Background: a small coil-over damper carries each wheel of a 60 kg robot. Its coil spring needs a seat at either end, and one design should serve both.

Measured along the damper from the end face of the ball joint's shank (13 mm across, with an M6 thread in its middle):
- the spring's end lies at 8 mm; the spring is 28 mm outside and 20 mm inside;
- at 11 mm lies the next face: the damper's body, 18 mm across, at the upper end, or a rubber bump buffer, 16 mm across, at the lower;
- a 6 mm rod passes through the middle.

The spring pushes with up to 433 N and the buffer with about 1.4 kN more. The spring must stay centred without rubbing on its coils. Open to rain and grit. 1,600 are needed a year.

Everything here is round about one axis, so the seat is turned from 6061 bar and left bare, since the alloy stands the weather.

A 28 mm rim, 3 mm thick, takes the whole width of the spring's wire at the 8 mm station. Below it the body narrows in a cone to 12 mm, inside the 13 mm shank. That ring, less the 6.4 mm bore, has 81 mm². With spring and buffer together, 1.83 kN presses it at 23 MPa, which aluminium carries easily.

Above the rim a 19.6 mm spigot stands 3 mm high. It centres the spring with 0.2 mm of room all round, and its top is the face for the damper's body or the buffer at 11 mm. A 0.5 mm chamfer guides the coil on. Since both ends of the damper offer the same distances, the same piece fits either way up.

The bore is 6.4 mm, since with the rod's own 6 mm the seat would have no room to slide on. The seat's 0.2 mm of play each way on the rod still leaves the coils 0.6 mm clear of the damper's body.

The model, in CadQuery:

```python
"""Spring seat."""

import cadquery as cq

ANGLE_SOCKET = 25
SPRING_D = 28
SPRING_WIRE = 4
SPRING_START = 33
SEAT_SPIGOT = 3
SPIGOT_PLAY = 0.4


def make_spring_seat():
    face = SPRING_START - ANGLE_SOCKET
    top, r = face + SEAT_SPIGOT, (SPRING_D - SPIGOT_PLAY) / 2 - SPRING_WIRE
    # The bore has 0.2 of room all round the 6 mm rod
    return (
        cq.Workplane("XZ")
        .polyline([(3.2, 0), (6, 0), (SPRING_D / 2, face - 3), (SPRING_D / 2, face), (r, face), (r, top - 0.5), (r - 0.5, top), (3.2, top)])
        .close()
        .revolve(360, (0, 0, 0), (0, 1, 0))
    )


result = make_spring_seat()
```
